A stainless 304 band clamps an air drill into the housing of a rubber extruder gun. It needs a lug at each end for the bolt that draws it tight; both ends use the same part.

Take the gun's axis as datum. The band is 26 wide and 1.9 thick, with an outside radius of 28.9. Its ends face each other at the bottom, 3 mm either side of the centre plane. The bolt is an M6 × 45 cap screw with a 10 mm head and a 5.2 high nut, lying crosswise 33.5 below the axis. It pulls with 5 kN.

The lug stays on the band for good and must not spread or tear off when the bolt is tightened again after each cleaning. It sits in the open, near oil and hands. We need 2,400 a year.

The band is 304, so the lug is too, and the two can be welded. It is laser cut from 15.88 plate, with the profile seen along the gun's axis. That cuts the hollow top to the band's 28.9 radius in the same pass, and the weld has no gap to fill. The plate is narrower than the band and leaves 5 mm each side for the fillet.

Each lug runs from 3 to 18.5 off the centre plane. The pair spans 37, so with the nut on, 2.8 of the 45 mm bolt stands out. This length along the band gives the weld a long foot against the bolt's tipping pull, 4.6 outside the band.

The bolt hole is 6.6 and is drilled through the plate's edge after cutting. The lug ends 40 below the axis, which leaves 3.2 under the hole and a full seat for the head.

Hands come near the lug, and edges left square from the laser could cut them. So 0.5 comes off every edge, save those of the hollow top, which lie against the band, and the hole's rims, which are only deburred. Head and nut still seat fully: the flat reaches 6 below the bolt's line, and the nut's corners need 5.8.

CAD program (CadQuery, mm):

```python
"""Clamp lug. Its origin is the gun's axis; its hollow top lies against the band."""

import cadquery as cq

SOCKET_D = 54
BAND_T = 1.9
BAND_GAP = 6
BAND_R = SOCKET_D / 2 + BAND_T
LUG_W, LUG_SPAN, LUG_END, LUG_HOLE_D, CLAMP_BOLT_Z = 15.88, 37, 40, 6.6, -33.5  # the band's line of pull, where it leaves the lug, meets the bolt's line close to the lug's inner face
LUG_EDGE = 0.5  # taken off the edges near hands

band = cq.Workplane("YZ").circle(BAND_R).extrude(LUG_W, both=True)
bolt_hole = (
    cq.Workplane("XZ")
    .center(0, CLAMP_BOLT_Z)
    .circle(LUG_HOLE_D / 2)
    .extrude(-LUG_SPAN)
)

lug = (
    cq.Workplane("YZ")
    .moveTo(BAND_GAP / 2, -LUG_END)
    .rect((LUG_SPAN - BAND_GAP) / 2, LUG_END / 2, centered=False)
    .extrude(LUG_W / 2, both=True)
    .edges("|Z or <Z")  # the upright edges and those round the bottom
    .chamfer(LUG_EDGE)
    .cut(band)
    .cut(bolt_hole)
)

result = lug
```
